- Purpose: shield the back end of a servo motor that sticks out behind a robot's wrist. A pair is fitted, one 42 mm to each side of the motor's centre plane.
- Datum: the mouth of the upper mounting hole. Both holes are 16 mm in diameter, 20 mm deep, parallel to the motor and open to the rear.
- The lower hole is 156 mm below the upper one, and its mouth is 118 mm further back.
- An M6 set screw in the wrist enters the upper hole from the side, 10 mm in.
- The motor's axis is 81 mm below the datum. It is 110 mm square with its corners bevelled by 24 mm, and ends 270 mm behind the datum. Its last 10 mm are 9 mm smaller all round.
- 600 needed a year.
- It moves with the wrist, indoors, and may brush a fixture with 300 N sideways at its rear end.

With both holes open to the rear, a U of rod can be pushed in from behind and locked by one set screw. It is bent from 15.875 mm rod, which fits the 16 mm holes.

The rear run lies 306 mm behind the datum and leaves 28 mm to the motor's end. The upper leg passes 18 mm above the motor and the lower leg 12 mm below it. The bends have radii of 64 and 84 mm, which nearly fill the 156 mm between the legs; the larger one still clears the motor's bevelled corner by about 6.5 mm.

The long upper leg decides the steel. If the 300 N acts at its rear end and that leg takes it all, the stress at the hole is 300 × 306 / 393 = 234 MPa. S235 would be at its yield point, so I use S355, which leaves a factor of 1.5. The rod is painted black, except for the ends in the holes.

The model, in CadQuery:

```python
"""Wrist guard. The datum, the mouth of the upper hole, lies at X 0, Y 206, Z 10; Y points up and Z forward, into the holes."""

import cadquery as cq

GUARD_ROD = 15.875
WRIST_GUARD = [(206, 30), (206, -296, 64), (50, -296, 84), (50, -88)]
(y0, z0), (y1, z1, r1), (y2, z2, r2), (y3, z3) = WRIST_GUARD

path = (
    cq.Workplane("YZ")
    .moveTo(y0, z0)
    .lineTo(y1, z1 + r1)
    .tangentArcPoint((y1 - r1, z1), relative=False)
    .lineTo(y2 + r2, z2)
    .tangentArcPoint((y2, z2 + r2), relative=False)
    .lineTo(y3, z3)
)

rod = cq.Workplane("XY", origin=(0, y0, z0)).circle(GUARD_ROD / 2).sweep(path)

result = rod
```
